Each wrist axis of a robot arm is pulled by two cord ends wound on one servo. This spool winds the lower end; a separate tension disc on top of it winds the upper.
- Servo horn below: aluminium, 20 mm across, four M3 threads on a 14 mm circle, with a 6 mm pilot standing 2 mm proud. Its face is z 0.
- Tension disc above: underside at z 2.1, with radial notches every 7.5°. It is turned on, notch by notch, to tighten the cord, and must then stay put. The same four screws pass through both.
- Cord: 0.8 mm, middle at 10 mm radius, with a knotted end. It moves less than one turn.
- Load: 4.9 N m at stall, 490 N in the cord.
- The next spool's axis is 30 mm away.
- 80 a year.

Fine teeth, a knot pocket and a thin flange in one small disc suit sintered PA12, and the parts nest in a batch with other small pieces.

The drum is 19.2 mm across, so the 0.8 mm cord runs at 10 mm radius. One groove 1.3 mm wide is enough, because the cord never makes a full turn. Below it a flange of 22.4 x 0.8 mm keeps the cord on, and the disc above closes the groove.

Fifteen radial teeth, 0.45 mm high, stand on the top face in three groups. One step of 7.5° takes up 1.3 mm of cord. When the screws are tight the teeth lock the disc, so it does not rely on friction.

The four holes are 3.2 mm, close enough for the screws to share the torque: 4.9 / (4 x 0.007) = 175 N each, or 28 MPa on the hole's wall at stall. The cord ends in a running loop, drawn tight on the horn's aluminium pilot before the tension disc goes on, and a slot leads the cord out to the drum. A plain knot in a closed 2.4 mm pocket would be too weak at stall: friction at the slot's mouth and round a quarter of the drum still leaves some 360 N on the knot, which would bear on 2.4 x 2.1 - 1 x 1.3 = 3.74 mm² of wall. That is 96 MPa, twice what PA12 takes. On the pilot the same pull bears on 6 x 0.8 = 4.8 mm² of aluminium: 75 MPa, which it takes easily. From z 0.8 up the pilot's hole widens to 8.2 mm, which leaves 1.1 mm all round for the 0.8 mm cord. The loop's knot lies in a 2.4 mm pocket that opens into that at its full width, and the disc above keeps the loop on the pilot.

The model, in build123d:

```python
"""Wrist spool. Winds one end of a wrist cord."""

import math
from build123d import *

PLAY = 0.2  # on the diameter, round the horn's pilot
LEAD_IN = 0.4
M3_HEAD_ROOM = 6.2
HORN_HOLE = 3.2  # a close fit, so that the four screws of a horn share the torque
HORN_CIRCLE = 14
HORN_PILOT = 6
HORN_GRIP = 5  # plastic under the heads of the horn screws: this spool and the tension disc together
CORD_D = 0.8
WRIST_SPOOL_D, WRIST_SPOOL_R, WRIST_FLANGE, WRIST_GROOVE = 22.4, 10, 0.8, 1.3
LOOP_ROOM_D = 8.2  # above the flange, round the pilot and the cord's loop on it
TENSION_STEP = 7.5
SKETCH_ON = {"x": Plane.YZ, "y": Plane.XZ, "z": Plane.XY}
ALONG = {"x": (1, 0, 0), "y": (0, 1, 0), "z": (0, 0, 1)}


def cut(*tools):
    add(list(tools), mode=Mode.SUBTRACT)


def level(axis, height):
    return Plane(Vector(ALONG[axis]) * height, SKETCH_ON[axis].x_dir, SKETCH_ON[axis].z_dir)


def block(x0, x1, y0, y1, z0, z1):
    return Solid.make_box(abs(x1 - x0), abs(y1 - y0), abs(z1 - z0), Plane((min(x0, x1), min(y0, y1), min(z0, z1))))


def rod(d, start, end):
    way = Vector(end) - Vector(start)
    return Solid.make_cylinder(d / 2, way.length, Plane(start, z_dir=way))


def disc(axis, d, a, b, at=(0, 0)):
    """A cylinder along an axis from a to b; at holds the other two coordinates."""
    start = level(axis, a).from_local_coords(tuple(at))
    return rod(d, start, start + Vector(ALONG[axis]) * (b - a))


def prism(axis, outline, a, b, radius=0):
    """An outline in the other two coordinates, with round corners, extruded from a to b."""
    with BuildPart() as part:
        with BuildSketch(level(axis, min(a, b))) as sketch:
            Polygon(*outline, align=None)
            if radius:
                fillet(sketch.vertices(), radius)
        extrude(amount=abs(b - a), dir=ALONG[axis])
    return part.part


def turned(axis, profile):
    """A profile of (radius, place along the axis), revolved."""
    plane = {"x": Plane.YX, "y": Plane.XY, "z": Plane.XZ}[axis].rotated(tuple(40 * v for v in ALONG[axis]))
    with BuildPart() as part:
        with BuildSketch(plane):
            Polygon(*profile, align=None)
        revolve(axis=Axis((0, 0, 0), ALONG[axis]))
    return part.part


def polar(radius, degrees):
    return radius * math.cos(math.radians(degrees)), radius * math.sin(math.radians(degrees))


def bore(place, d, depth):
    """A blind hole down from place, with a lead-in."""
    r = d / 2
    return place * turned("z", [(0, 0.1), (r + LEAD_IN, 0.1), (r, 0.1 - LEAD_IN), (r, -depth), (0, -depth)])


def horn_points(circle=HORN_CIRCLE):
    return [polar(circle / 2, 45 + 90 * k) for k in range(4)]


def horn_holes(place, circle=HORN_CIRCLE, grip=HORN_GRIP, above=30):
    """Pilot, four screw holes and room for their heads, over a horn whose face lies at place."""
    holes = [disc("z", HORN_HOLE, -1, grip + 1, p) for p in horn_points(circle)]
    return [place * tool for tool in (*holes, bore(Rot(180, 0, 0), HORN_PILOT + PLAY, grip + 1),
                                      disc("z", circle + M3_HEAD_ROOM + 0.6, grip, grip + above))]


def face_teeth(turns, more=0):
    z = WRIST_FLANGE + WRIST_GROOVE
    tooth = prism("x", [(-0.42, z), (0.42, z), (0, z + 0.45)], 7 - more, WRIST_SPOOL_R - 0.8 + more)
    return [Rot(0, 0, turn) * tooth for turn in turns]


def knot_pocket():
    """The cord's end is a running loop round the horn's pilot, which takes the pull; its knot lies in the pocket beside it."""
    return [disc("z", 2.4, 0, HORN_GRIP, (-5.4, 0)), block(-5.4, 0, -1.2, 1.2, WRIST_FLANGE, HORN_GRIP),
            disc("z", LOOP_ROOM_D, WRIST_FLANGE, HORN_GRIP), block(-WRIST_SPOOL_D, -5.4, -0.5, 0.5, WRIST_FLANGE, HORN_GRIP)]


with BuildPart() as part:
    add([disc("z", WRIST_SPOOL_D, 0, WRIST_FLANGE), disc("z", 2 * WRIST_SPOOL_R - CORD_D, 0, WRIST_FLANGE + WRIST_GROOVE)])
    add(face_teeth([middle + TENSION_STEP * k for middle in (-90, 0, 90) for k in range(-2, 3)]))
    cut(*horn_holes(Pos()), *knot_pocket())

result = part.part
```
